Background: a pallet robot has a hollow steel spine whose rear end must be closed. A camera inside looks out through the closure to find the pallet.

What it has to do:
- Cover an end 282 mm wide and 100 mm high. Datum: the spine's centreline and the underside of its floor.
- Join the floor, 8 mm thick, and the two side walls, 6 mm thick, and cover the end of a rim at the top. All end in one plane.
- Leave room for what is close by. Pegs on the lifting forks slide past the outer faces of the side walls, 2 mm away. A flat cover lies on the rim and on the closure's top edge. Inside, a gearbox is later set on the floor, 2 mm from that plane and 31 to 93 mm left of the centreline, seen from behind.
- Hold the camera against the inside. Its axis is on the centreline, 54 mm up. Its lens opening is 16 mm, and it has M4 threads 20 mm either side.
- Stay within 10 mm behind that plane, with nothing standing out that a pallet runner could catch.
- Keep the spine's open-topped end square.

Indoor use, 200 a year.

A flat plate does the whole job. Welded to floor and walls, it closes the section and keeps the side walls square where the top is open. I choose S355, 6 mm thick, laser-cut. It matches the side walls for welding and stays inside the 10 mm allowed.

The outline is the full 282 x 100 mm, so that the plate covers the ends of all its neighbours. It is welded from inside, with 4 mm fillets along both walls and the floor. The floor's fillet stops 5 mm short of the gearbox's place on either side, as only 2 mm are free there. The outer edge gets no weld: a bead there could catch the forks' pegs or lift the cover.

The camera hole is 20 mm, 4 mm wider than the lens opening, so a small offset in mounting does not cut into the view. The two M4 holes are countersunk from the outside. The screw heads lie flush there, and a runner that touches the plate slides past them.

The part in CadQuery (millimetres):

```python
"""End plate. The underside of the spine's floor is y = 68; the inner face is z = 0, the outer one z = 6."""

import cadquery as cq

PLATE = 8
THIN = 6
SPINE_X = 141
SPINE_Z, TAIL_H, TAIL_T = 68, 172, 4
TAIL_Z = TAIL_H - TAIL_T - PLATE
PALLET_CAMERA_AT = (0, 122)
PALLET_SCREW_X = 20
CLEAR = {3: 3.4, 4: 4.5, 5: 5.5, 6: 6.6, 8: 9}  # ISO 273 clearance holes
SUNK = 2.24  # ISO 10642 head, in diameters
SIDES = (-1, 1)  # left, right

result = (
    cq.Workplane("XY")
    .center(0, (SPINE_Z + TAIL_Z + PLATE) / 2)
    .rect(2 * SPINE_X, TAIL_Z + PLATE - SPINE_Z)
    .extrude(THIN)
    .faces(">Z")
    .workplane(origin=(*PALLET_CAMERA_AT, THIN))
    .hole(20)
    .pushPoints([(s * PALLET_SCREW_X, 0) for s in SIDES])
    .cskHole(CLEAR[4], SUNK * 4, 90)
)
```
